Close the front of a machine cabinet to the left of its pin feeder. Datum: x from the cabinet's middle, z from the floor, depth from the front face.

- Corner cover on the left: edge at x -295, with M4 nuts in it at z 820 and 970, 13 deep, driven from inside.
- Window sill above: underside at z 1026, with M4 threads at x -130 and -230, 13 deep. The panel also bears this sill.
- Lower front panel: ends at z 764.
- Feeder: its front plate reaches x -84 and must stay free, because it is fitted separately.
- Base plate behind: z 766 to 795, its front edge 26 deep. Under the feeder it comes forward to 6 deep, out to x -90.

No screws may show from the front. The panel gets no earth lead: its screws into the corner cover must earth it. People lean on it. It should match the cabinet's dark painted panels. 25 a year.

At 25 a year a folded panel needs no tool of its own. I take 1.5 mm DC01 sheet, cut it by laser, fold it and powder-coat it dark.

The face is 201.5 wide and 259 high. It stops 0.5 short of the corner cover, 3 above the lower panel, 9 beside the feeder and 3 beside the base plate under it. All four edges are folded back by 20, which ends 6 before the base plate's front edge, with a small relief where two folds meet. This stiffens the face against leaning and leaves no raw edge toward the feeder.

The folds also hide the fixing. The outer upright one has two 4.5 holes for the corner cover's nuts. Around each hole a spot of 10 on its inner face is masked against the powder, so the screw heads sit on bare steel and earth the panel. The upper one lies flat under the sill and has two more for screws from below. The fold beside the feeder and the lower one stay plain.

The part in FreeCAD (millimetres):

```python
"""Front waist left."""

import math
import FreeCAD as App
import Part
from FreeCAD import Vector

UP = Vector(0, 0, 1)
FORE = Vector(0, -1, 0)

CLEARANCE = {2: 2.4, 3: 3.4, 4: 4.5, 5: 5.5, 6: 6.6, 8: 9, 10: 11, 12: 13.5}
HALF_W = 450
COVER = 155
END_HALF = HALF_W - COVER
PANEL_GAP = 0.5  # at the corner cover: the coats take 0.3 of it, and the flange springs over the rest
END_PANEL = END_HALF - PANEL_GAP
PANEL_T = 1.5
END_FLANGE = 20
END_LINE = 13
END_WAIST = (767, 1026)
END_SCREWS = {"lower": (215, 380, 715), "waist": (820, 970), "window": (1080, 1400, 1720), "upper": (1830, 2000)}
FEEDER_GAP = 93
SILL_SCREWS = (130, 230)


def clear(shape, m, points, way, depth):
    """A clearance hole at each point."""
    return shape.cut([Part.makeCylinder(CLEARANCE[m] / 2, depth, point, way) for point in points])


def flange(start, end, depth, t):
    """Folds a flange on a sheet that lies from z = -t to 0, with an inner radius of t. Start to end is the line where the bend begins, with the sheet on its left.
    Depth is measured on the outside, from where the faces would meet."""
    a, b = Vector(*start), Vector(*end)
    along = b - a
    out = along.cross(UP).normalize()
    leg = depth - 2 * t

    def point(r, f, on=0):
        turn = f * math.pi / 2
        return a + out * (r * math.sin(turn)) + UP * (r * math.cos(turn) - 2 * t - on)

    section = Part.Wire([
        Part.Arc(point(2 * t, 0), point(2 * t, 0.5), point(2 * t, 1)).toShape(),
        Part.makeLine(point(2 * t, 1), point(2 * t, 1, leg)),
        Part.makeLine(point(2 * t, 1, leg), point(t, 1, leg)),
        Part.makeLine(point(t, 1, leg), point(t, 1)),
        Part.Arc(point(t, 1), point(t, 0.5), point(t, 0)).toShape(),
        Part.makeLine(point(t, 0), point(2 * t, 0)),
    ])
    return Part.Face(section).extrude(along)


def pan(xs, ys, t, depth):
    """A rectangular sheet of these outside sizes, with flanges of this depth and a relief where two meet."""
    x0, x1, y0, y1 = xs[0] + 2 * t, xs[1] - 2 * t, ys[0] + 2 * t, ys[1] - 2 * t
    sheet = Part.makeBox(x1 - x0, y1 - y0, t, Vector(x0, y0, -t))
    sheet = sheet.cut([Part.makeBox(t, t, t, Vector(x - t / 2, y - t / 2, -t)) for x in (x0, x1) for y in (y0, y1)])
    u0, u1, v0, v1 = x0 + t / 2, x1 - t / 2, y0 + t / 2, y1 - t / 2
    lines = (((u0, y0), (u1, y0)), ((x1, v0), (x1, v1)), ((u1, y1), (u0, y1)), ((x0, v1), (x0, v0)))
    return sheet.multiFuse([flange(start, end, depth, t) for start, end in lines]).removeSplitter()


def span(sizes):
    return sizes[1] - sizes[0]


def wall_panel(xs, zs, depth, heights, line):
    """A folded panel as seen from outside: y is the height over its lower edge. Its upright flange takes the hidden screws."""
    panel = pan(xs, (0, span(zs)), PANEL_T, depth)
    return clear(panel, 4, [Vector(xs[1], z - zs[0], -line) for z in heights], Vector(-1, 0, 0), PANEL_T)


def front_waist():
    panel = wall_panel((FEEDER_GAP, END_PANEL), END_WAIST, END_FLANGE, END_SCREWS["waist"], END_LINE)
    return clear(panel, 4, [Vector(x, span(END_WAIST), -END_LINE) for x in SILL_SCREWS], FORE, PANEL_T)


result = front_waist().mirror(Vector(0, 0, 0), Vector(1, 0, 0))
Part.show(result)
```
